A sheet-metal yoke carries a robot's thumb. This shaft fixes the yoke to a worm wheel and runs in two ball bearings. Two go into each hand, 240 a year.

From the yoke's outer face, along the axis, in mm:

- 0 to 3: yoke, with a 5 mm bore and six M1.6 threads on a 10 mm circle
- 3 to 3.5: shim
- 3.5 to 7.5: first bearing, 5 mm bore
- 7.5 to 23.5: hub of the worm wheel, 5 mm bore, free to be keyed
- 23.5 to 27.5: second bearing

All of these must be clamped into one stack that can be undone from both ends with hex keys. The wheel passes on 1.2 N m without play. The thumb bends the shaft with 1.3 N m at the first bearing.

At the first bearing the full 5 mm section sees 1300 / (π × 5³ / 32) = 106 MPa. Tempered 42CrMo4 has ample reserve, so the bearing's bore can set the diameter. The shaft is turned, and its journal is ground.

A flange of 14 × 1.5 mm bears on the yoke. Six clearance holes of 1.8 mm take the M1.6 screws, which hold the yoke square and pass on the torque.

A flat 0.5 mm deep drives the wheel. It starts at 7.3 mm, just under the first bearing's inner edge, so the wheel's whole bore meets it and the most heavily bent section stays almost fully round. It runs out at the free end so that the wheel can slide on.

The shaft is 27.2 mm long under the flange, 0.3 mm less than the stack. An M2.5 end screw with a washer therefore squeezes the rings and the hub, and not the shaft's own end. The flange also has a shallow hollow in its middle.

The model, in FreeCAD:

```python
"""Thumb shaft."""

import math
import FreeCAD as App
import Part
from FreeCAD import Vector

LEAD_IN = 0.3
MF105_BORE, MF105_WIDTH = 5, 4
CLEAR = {1.6: 1.8, 2: 2.4, 3: 3.4}  # ISO 273 clearance holes
SHIM = 0.5
FLAT = 0.5  # depth of the flat on every shaft
END_SCREW = 2.5
END_TAP = 7.5
BOX_W = 24
SHAFT_FLANGE_D, SHAFT_FLANGE_T, SHAFT_PCD, SHAFT_SCREWS, SHAFT_EYE = 14, 1.5, 10, 6, (2.5, 1)  # the eye is the hollow in the middle of the flange
YOKE_T = 3


def polar(radius, angle):
    return radius * math.cos(math.radians(angle)), radius * math.sin(math.radians(angle))


def turned(*profile):
    """Revolves (radius, z) corners about Z."""
    points = [Vector(x, 0, z) for x, z in profile]
    face = Part.Face(Part.makePolygon(points + points[:1]))
    return face.revolve(Vector(0, 0, 0), Vector(0, 0, 1), 360)


CLAMP_GAP = 0.3  # a shaft ends this far inside what its end screw clamps
STACK_L = YOKE_T + SHIM + BOX_W  # yoke, shim, inner ring, wheel and inner ring, which the end screw clamps together
SHAFT_L, SHAFT_FLAT = STACK_L - CLAMP_GAP, YOKE_T + SHIM + MF105_WIDTH - 0.2
SHAFT_HOLES = [polar(SHAFT_PCD / 2, 30 + k * 360 / SHAFT_SCREWS) for k in range(SHAFT_SCREWS)]


def make_thumb_shaft():
    """The flange bears on the yoke at z = 0."""
    r, flange = MF105_BORE / 2, SHAFT_FLANGE_D / 2
    shaft = turned(
        (0, -SHAFT_FLANGE_T),
        (flange - LEAD_IN, -SHAFT_FLANGE_T),
        (flange, LEAD_IN - SHAFT_FLANGE_T),
        (flange, 0),
        (r, 0),
        (r, SHAFT_L - LEAD_IN),
        (r - LEAD_IN, SHAFT_L),
        (0, SHAFT_L),
    )
    shaft = shaft.cut(Part.makeBox(r, 4 * r, SHAFT_L - SHAFT_FLAT + 1, Vector(r - FLAT, -2 * r, SHAFT_FLAT)))
    for x, y in SHAFT_HOLES:
        shaft = shaft.cut(Part.makeCylinder(CLEAR[1.6] / 2, SHAFT_FLANGE_T + 2, Vector(x, y, -SHAFT_FLANGE_T - 1)))
    eye_d, eye_depth = SHAFT_EYE
    shaft = shaft.cut(Part.makeCylinder(eye_d / 2, eye_depth, Vector(0, 0, -SHAFT_FLANGE_T)))
    shaft = shaft.cut(Part.makeCylinder(END_SCREW / 2, END_TAP, Vector(0, 0, SHAFT_L - END_TAP)))
    return shaft.removeSplitter()


result = make_thumb_shaft()
Part.show(result)
```
